Design the hand grip and cable exit of a 32 A mains plug, 30,000 a year. Users pull the plug out with up to 80 N, outdoors in rain, from -25 to +40 °C. A control box hangs from the cable, which must also stand a 200 N pull and not kink at the exit.

Datum: rear face of the shroud's flange, z toward the cable.

- Shroud, PA6: a spigot 53 mm across reaches z = 10.5. Round it stands a collar, 57.4 mm inside, 61 outside, 3 high. Two slots, 32 mm wide and 1 deep, cross opposite sides of the spigot from z = 4 to 7.
- Behind it, a nylon cup filled solid with epoxy: 51.4 mm across at z = 10.5, 44.6 at 27.5, 42 at 37.5, 25 at 55.5.
- Cable: 16 mm, TPU jacket, leaving the cup on the axis.

The plug isn't meant to be opened; it is replaced with its lead.

As the plug is never opened, the grip needs no screws or seals of its own. I injection-mould TPU straight over shroud, cup and cable. It is soft in the hand and fuses to the jacket, which is TPU too.

It doesn't fuse to nylon, so there it is held by shape. It fills the two slots in the spigot, which key it against pull and twist, and a ring at its front fills the gap between spigot and collar.

The body holds 51 mm of jacket. If that bond alone took 200 N, it would see 0.08 MPa (200 / (π × 16 × 51)). To guard the cable against kinking, the neck is a smooth taper without grooves, from 26 mm across to 19 over a length of 40 mm. If TPU and cable are alike in stiffness, a neck that stays 26 mm across is 7 times as stiff as the cable ((26 / 16)⁴), and still 4.3 times in grooves 1.5 mm deep ((23 / 16)⁴), so the bend gathers where the cable leaves it. The taper cuts that step at the exit to 2 times ((19 / 16)⁴), and the bend spreads into the neck.

For pulling, a hollow on each side ends at a raised pad, a step of about 1.5 mm for thumb and finger. A flat lug, 5 mm thick, stands out on one side. The TPU is mostly 3 to 6 mm thick, as the cup fills the middle, and thins to 1.5 mm at the neck's end.

The part in build123d (millimetres):

```python
"""Plug body. z = 0 is the shroud's mouth; the brief's datum lies at z = 52.5 (FLANGE_TOP)."""

from math import radians, tan
from build123d import *

CABLE = 16
FLANGE_TOP = 52.5
COLLAR_TOP = 55.5
PLUG_L = 159
SPIGOT_IN = 24.5
SPIGOT_TOP = 63
CORE_TOP = 108
SPIGOT = [(28.7, COLLAR_TOP), (28.7, FLANGE_TOP), (26.5, FLANGE_TOP), (26.4, SPIGOT_TOP)]
CORE = [(25.7, SPIGOT_TOP), (24.4, 67), (22.3, 80), (21, 90), (12.7, 104), (12.5, CORE_TOP)]
ON = (Align.CENTER, Align.CENTER, Align.MIN)
CUT = Mode.SUBTRACT


def turn(*profile, mode=Mode.ADD):
    """A body of revolution about z from (radius, z) corners."""
    with BuildSketch(Plane.XZ) as half:
        with BuildLine():
            Polyline(*profile, close=True)
        make_face()
    return revolve(half.sketch, Axis.Z, mode=mode)


def pegs(spots, d, z0, z1, draft=0, mode=Mode.ADD):
    """Bosses or holes, d across at z0, that narrow by their draft toward z1."""
    with Locations(*[Location((x, y, z0), (0 if z1 > z0 else 180, 0, 0)) for x, y in spots]):
        high = abs(z1 - z0)
        if draft:
            return Cone(d / 2, d / 2 - high * tan(radians(draft)), high, align=ON, mode=mode)
        return Cylinder(d / 2, high, align=ON, mode=mode)


def spigot_slots():
    """Two slots round the shroud's spigot, into which the body is keyed."""
    with BuildPart() as slots:
        with BuildSketch(Plane.XY.offset(COLLAR_TOP + 1)):
            Rectangle(32, 130)
            Circle(SPIGOT_IN + 1, mode=CUT)
        extrude(amount=3)
    return slots.part


def plug_outside():
    neck, tip = 13, 9.5  # tapers, so that the cable bends gradually at the exit
    with BuildPart() as outside:
        with BuildSketch(Plane.XZ):
            with BuildLine():
                Spline((30, COLLAR_TOP), (29.3, 66), (27, 78), (26, 90), (21, 100), (15.3, 108), (neck, 119), tangents=((0, 1), ((tip - neck) / (PLUG_L - 119), 1)))
                Polyline((neck, 119), (tip, PLUG_L), (0, PLUG_L), (0, COLLAR_TOP), (30, COLLAR_TOP))
            make_face()
        revolve(axis=Axis.Z)
        with BuildSketch(Plane.XZ):  # lug
            Polygon((-17, 101.5), (-41, 101.5), (-41, 93), (-25, 79.5), align=None)
        extrude(amount=2.5, both=True)
        with BuildSketch(Plane.YZ):  # thumb hollows
            Polygon((30, 62), (30, 79.5), (25, 79.5), align=None)
            mirror(about=Plane.YZ)
        extrude(amount=20, both=True, mode=CUT)
        with BuildSketch(Plane.XZ.offset(21)):  # grip pads
            with Locations((0, 84.5)):
                Rectangle(20, 13.5)
        mirror(extrude(amount=6, taper=5), Plane.XZ)
    return outside.part


with BuildPart() as inserts:
    turn((0, FLANGE_TOP), *SPIGOT[2:], *CORE, (CABLE / 2, CORE_TOP), (CABLE / 2, PLUG_L), (0, PLUG_L))
    add(spigot_slots(), mode=CUT)
with BuildPart() as body:
    add(plug_outside())
    pegs([(0, 0)], 2 * SPIGOT[0][0], FLANGE_TOP, COLLAR_TOP)
    add(inserts.part, mode=CUT)

result = body.part
```
